- Left end of a benchtop instrument's cabinet; 100 needed yearly.
- Datum: x from the cabinet's mid-width, y back from its front nose, z up from the bench.
- The cabinet's skins end at x −241. Their outer faces run through (y, z) = (0, 72), (29, 15), (300, 15), (300, 69), (181, 302) and (133, 302); the cheek continues them. Over most of the front slope the skin itself is sunk 2 mm below this outline.
- No further out than x −300.
- Three nut rails, 170 mm long, take the skins' screws at x −235.5. They sit behind the front slope, the rear slope and the floor, and must be held firmly to the cheek.
- A small tab that backs a narrow strip of the lower front skin is fixed to it too.
- Load: carrying by hand, half of 23 kg, or 113 N.
- Visible from the side; no sharp edges outward.

The cheek must match a six-sided outline and give the rails something to be welded to. I make it as a shallow tray of 1.5 mm steel: a flat side with a flange folded in along each of the six edges. The flanges are 19.7 mm wide, so the tray runs from x −261 to −241.3 and leaves 0.3 mm to the skins.

The folds put a rounded edge outward and stiffen the side. They also hide the rails, which are spot-welded inside.

Six flanges meet at six corners of several angles. Each corner is relieved and left open, so that every flange can be bent without striking the next and no corner has to be welded and ground. Flanges that stopped 0.1 mm short of the mitre would stand only 0.14 to 0.19 mm apart, less than a press brake holds, and might still touch. Each end therefore stops 0.4 mm short, which leaves 0.57 to 0.78 mm. Laser and press brake do this without tooling. Powder coat goes on after the rails are in.

The cheek is touchable metal with mains and 3 kV behind it, and its screws bear on paint, so they give no sure path to earth. An M4 x 12 weld stud therefore stands on the inside of the flat side at (y, z) = (185, 60), clear of the rails. It is welded on before the powder coat and masked from it, and holds an earth wire's ring between two nuts, with a toothed washer. The wiring's designer is asked for that wire: green-yellow, AWG18, 150 mm long, with an M4 ring at each end. It runs to the chassis's earth stud at (x, y) = (−212, 185), which has room for a second ring, and is fitted from above before the cover goes on.

CAD program (OpenSCAD, mm):

```openscad
// Left cheek. Here x = 0 is its outer face, which lies at x -261 in the cabinet; y and z are the cabinet's.
// An M4 x 12 earth stud, not drawn, is welded inside the flat side at (y, z) = (185, 60).

$fn = 96;

T = 1.5;
BEND = 1.5;
SEAM = 0.3;
WIDTH = 522;
OPENING = 482.6;
DEPTH = 300;
FOOT_H = 15;
SLOPE = 60;
FACE = 266;
TOP_W = 48;
NOSE = [0, 72];
TOE = [29, FOOT_H];
HEEL = [DEPTH, FOOT_H];
KNEE = [DEPTH, 69];
BROW = [FACE * cos(SLOPE), NOSE[1] + FACE * sin(SLOPE)];
CROWN = [BROW[0] + TOP_W, BROW[1]];
CORNER = BEND + T;

corners = [NOSE, TOE, HEEL, KNEE, CROWN, BROW];
rim = (WIDTH - OPENING) / 2;
n = len(corners);
sides = [for (k = [0 : n - 1]) corners[(k + 1) % n] - corners[k]];
mitres = [for (k = [0 : n - 1]) tan(angle_between(sides[(k + n - 1) % n], sides[k]) / 2)];

function angle_between(a, b) = acos(a * b / (norm(a) * norm(b)));

// points on an arc about the centre of the bend
function bend_arc(r, from, to, steps = $fn / 4) =
    [for (i = [0 : steps])
        let (a = from + (to - from) * i / steps)
        [CORNER + r * cos(a), -CORNER + r * sin(a)]];

module block(x0, x1, y0, y1, z0, z1) {
    translate([x0, y0, z0])
        cube([x1 - x0, y1 - y0, z1 - z0]);
}

// A bent strip: the flange runs along x, the web down along y.
module folded(length) {
    linear_extrude(length)
        polygon(concat(
            [[rim, 0]],
            bend_arc(BEND + T, 90, 180),
            [[0, -CORNER - 1], [T, -CORNER - 1]],
            bend_arc(BEND, 180, 90),
            [[rim, -T]]
        ));
}

module cheek() {
    rotate([90, 0, 90]) {
        linear_extrude(T)
            offset(delta = -CORNER)
                polygon(corners);

        for (k = [0 : n - 1]) {
            side = sides[k];
            length = norm(side);
            start = mitres[k];
            end = mitres[(k + 1) % n];

            // z runs along the side, y points out of the cheek
            translate(corners[k])
                rotate([0, -90, atan2(side[1], side[0]) + 180]) {
                    translate([0, 0, CORNER * start + 2 * SEAM])
                        folded(length - CORNER * (start + end) - 4 * SEAM);
                    // the flanges meet in relieved corners, each end 0.4 short of the mitre
                    block(CORNER, rim, -T, 0, T * start + 0.4, length - T * end - 0.4);
                }
        }
    }
}

cheek();
```
